A small indoor robot carries its 290 g battery under a flat 2 mm top sheet, and this part holds it there over door sills, yet lets a technician take it out from below with a spanner. The pack is 56 mm long (x), 68 wide (y) and 38 high, with its edges rounded to 9 mm at the ends and 2.5 mm at the sides. With the datum at its centre in plan and z = 0 at the sheet's underside, the pack's bottom lies at z = -40.2, and a 3 mm foam pad on the pack fills the gap above. Three M3 studs reach 7.3 mm down from the sheet, at (-38.5, 0), (38.5, -15) and (38.5, 15). The leads leave the pack's +x end between y = -31 and -26 and must stay free. Nothing may hang more than 5 mm below the pack; 2,000 are needed a year.

The pack has to be hung, located in plan and pressed against its foam, by something that drops off with three nuts. One bent sheet does it: a hat of 2 mm 5052-H32, laser cut and bent, with no tool to pay for at 2,000 a year.

Two legs rise at the pack's ends and turn outward into 11 mm flanges for the studs. The inside faces stand 0.3 mm off the pack. The height puts the flanges on the sheet when the 3 mm foam is squeezed to 2.2 mm, so the pack cannot rattle. Two lips, 12 mm high and 40 wide, stop it sliding sideways; full walls would add metal and hold no better.

The legs are 48 mm wide. Their edge at y = -24 leaves 2 mm to the leads. A lock nut on the 2 mm flange needs 6 mm of the stud's 7.3. The tray hangs only 2 mm below the pack.

CAD program (build123d, mm):

```python
"""Battery tray. A hat that hangs under the top sheet; z = 0 is the tray's own underside, 42.2 below the sheet's"""

from build123d import *

SHEET = 2  # every inside bend radius is one thickness
BEND = 2 * SHEET  # outside radius of a bend
CLEAR = {1.6: 1.8, 2: 2.2, 2.5: 2.7, 3: 3.4, 4: 4.5}  # clearance holes
SIDES = (-1, 1)  # both ways along x for the legs, along y for the lips
HULL_TOP = 80.5
PACK = (56, 68, 38)
PACK_X = 42
PACK_Z = 38.3
TRAY_W, TRAY_PLAY, TRAY_FLANGE, TRAY_LIP = 48, 0.3, 11, (40, 12)
TRAY_SCREWS = [(PACK_X - 38.5, 0), (PACK_X + 38.5, -15), (PACK_X + 38.5, 15)]
X, Y, Z = Vector(1, 0, 0), Vector(0, 1, 0), Vector(0, 0, 1)


def outline(points, plane=Plane.XY):
    """The face inside the points; a third number rounds that corner."""
    area = sum(a[0] * b[1] - b[0] * a[1] for a, b in zip(points, [*points[1:], points[0]]))
    with BuildSketch() as sketch:
        Polygon(*[p[:2] for p in points[::1 if area > 0 else -1]], align=None)
        for x, y, radius in (p for p in points if len(p) == 3):
            fillet(sketch.vertices().sort_by_distance((x, y, 0))[0], radius)
    return plane * sketch.sketch.face()


def fold(origin, onward, inward, span, thickness=SHEET, angle=90):
    """Adds a bend that starts at origin on the sheet's outside face, and gives the plane of the flange: x onward, z into the metal."""
    edge = Plane(origin, x_dir=onward, z_dir=inward)
    corners = [(0, span[0], 0), (0, span[1], 0), (0, span[1], thickness), (0, span[0], thickness)]
    pivot = Axis(edge.from_local_coords((0, 0, 2 * thickness)), -edge.y_dir)
    revolve(Face(Wire.make_polygon([edge.from_local_coords(c) for c in corners])), pivot, angle)
    turned = edge.z_dir.rotate(Axis((0, 0, 0), pivot.direction), angle)
    return Plane(pivot.position - turned * 2 * thickness, x_dir=turned.cross(pivot.direction), z_dir=turned)


x, y = (PACK[k] / 2 + TRAY_PLAY - SHEET for k in (0, 1))
top, span = HULL_TOP - PACK_Z, (-TRAY_W / 2, TRAY_W / 2)
with BuildPart() as tray:
    with BuildSketch():
        Rectangle(2 * x, TRAY_W)
        Rectangle(TRAY_LIP[0], 2 * y)
    extrude(amount=SHEET)
    for side in SIDES:
        leg = fold((side * x, 0, 0), X * side, Z, span)
        with BuildSketch(leg):
            Rectangle(top - 2 * BEND, TRAY_W, align=(Align.MIN, Align.CENTER))
        extrude(amount=SHEET)
        flange = fold((side * (x + SHEET), 0, top - BEND), Z, X * side, span)
        extrude(outline([(0, span[0]), (TRAY_FLANGE, span[0], 2), (TRAY_FLANGE, span[1], 2), (0, span[1])], flange), SHEET)
        half = TRAY_LIP[0] / 2
        lip = fold((0, side * y, 0), Y * side, Z, (-half, half))
        extrude(outline([(0, -half), (TRAY_LIP[1] - BEND, -half, 3), (TRAY_LIP[1] - BEND, half, 3), (0, half)], lip), SHEET)
    with Locations(*[(px - PACK_X, py, top) for px, py in TRAY_SCREWS]):
        Hole(CLEAR[3] / 2, SHEET)

result = tray.part
```
